- The body of an electric cylinder, in which a piston slides 330 mm without turning.
- Datum: the rear end face, on the axis. The front end face is at 560 mm.
- End pieces, both 64 mm square: spigots of 49.95 mm enter 5 mm at the rear and 13 mm at the front, and four M6 screws at each end sit on a 50 mm square.
- Piston: guide bands of 49.94 mm, and a key 7.9 mm wide that reaches 27.7 mm from the axis.
- Two magnetic switches clip into T-slots (mouth 5 mm, inside 6.6 mm, 5 mm deep) and are set anywhere along the travel.
- Upper face: M5 breathers at 17 and 543 mm, an M6 grease nipple at 280 mm.
- Load: 6.6 kN pull, 5.7 N m.
- 360 a year.

Everything but the ends and three small holes is the same along the whole length: bore, key groove, switch slots and screw holes. At 360 a year that is 200 m of profile, enough for an extrusion in 6063. Boring and slotting solid bar would cut the same shape 360 times over.

The profile is drawn over a plug to 49.7 mm, so honing takes only 0.3 mm to reach 50 H8. The key groove is 8.3 mm wide, with 0.2 mm a side for the key. Four cored holes of 5 mm are tapped M6, 17 mm deep, at both ends.

The outside is 64 mm square, to match the end pieces. The profile's thinnest wall, 3.7 mm, lies between a switch slot and the bore. The pull is small on such a section, under 4 N/mm². Each mouth opens to 51.5 mm over 2 mm, so that bands and spigots enter without being cut.

The model, in CadQuery:

```python
"""Barrel."""

import cadquery as cq

CORE = {3: 2.5, 4: 3.3, 5: 4.2, 6: 5, 10: 8.5, 12: 10.2}
SQUARE = 64
BARREL_CORNER = 7
BOLT_SQUARE = 50
BARREL_L = 560
BARREL_TAP = 17
BARREL_BORE = 50
BARREL_MOUTH = (51.5, 2)  # leads in bands and spigots: diameter, depth
TSLOT_Y, TSLOT_MOUTH, TSLOT_ROOM = 13, (5, 1.2), (6.6, 5)  # wide, deep
FLUTE, FLUTE_TOP, FLUTE_SIDE = (1.6, 0.8), 18, 22
VENT_Z = 17
PORTS = {"breather": (5, (VENT_Z, BARREL_L - VENT_Z)), "nipple": (6, (BARREL_L / 2,))}
KEYWAY = (8.3, 28.2)


def barrel_section(inside):
    """The extrusion: four slots for switches, fine flutes, screw ports and a keyway."""
    return (
        cq.Sketch()
        .rect(SQUARE, SQUARE)
        .vertices()
        .fillet(BARREL_CORNER)
        .reset()
        .circle(inside / 2, mode="s")
        .push([(0, -KEYWAY[1] / 2)])
        .rect(KEYWAY[0], KEYWAY[1], mode="s")
        .reset()
        .rarray(BOLT_SQUARE, BOLT_SQUARE, 2, 2)
        .circle(CORE[6] / 2, mode="s")
        .reset()
        .rarray(SQUARE - TSLOT_MOUTH[1], 2 * TSLOT_Y, 2, 2)
        .rect(TSLOT_MOUTH[1], TSLOT_MOUTH[0], mode="s")
        .reset()
        .rarray(SQUARE - TSLOT_MOUTH[1] - TSLOT_ROOM[1], 2 * TSLOT_Y, 2, 2)
        .rect(TSLOT_ROOM[1] - TSLOT_MOUTH[1], TSLOT_ROOM[0], mode="s")
        .reset()
        .rarray(2 * FLUTE_TOP, SQUARE, 2, 2)
        .rect(FLUTE[0], 2 * FLUTE[1], mode="s")
        .reset()
        .rarray(SQUARE, 2 * FLUTE_SIDE, 2, 2)
        .rect(2 * FLUTE[1], FLUTE[0], mode="s")
        .reset()
    )


barrel = cq.Workplane("XY").placeSketch(barrel_section(BARREL_BORE)).extrude(BARREL_L)

mouth, deep = BARREL_MOUTH
for z, up in ((0, 1), (BARREL_L, -1)):
    lead = cq.Solid.makeCone(
        mouth / 2, BARREL_BORE / 2, deep, cq.Vector(0, 0, z), cq.Vector(0, 0, up)
    )
    taps = (
        cq.Workplane("XY", origin=(0, 0, z))
        .rarray(BOLT_SQUARE, BOLT_SQUARE, 2, 2)
        .circle(6 / 2)
        .extrude(up * BARREL_TAP)
    )
    barrel = barrel.cut(cq.Workplane(obj=lead)).cut(taps)

for size, heights in PORTS.values():
    ports = (
        cq.Workplane("XZ")
        .pushPoints([(0, z) for z in heights])
        .circle(size / 2)
        .extrude(-SQUARE / 2)
    )
    barrel = barrel.cut(ports)

result = barrel
```
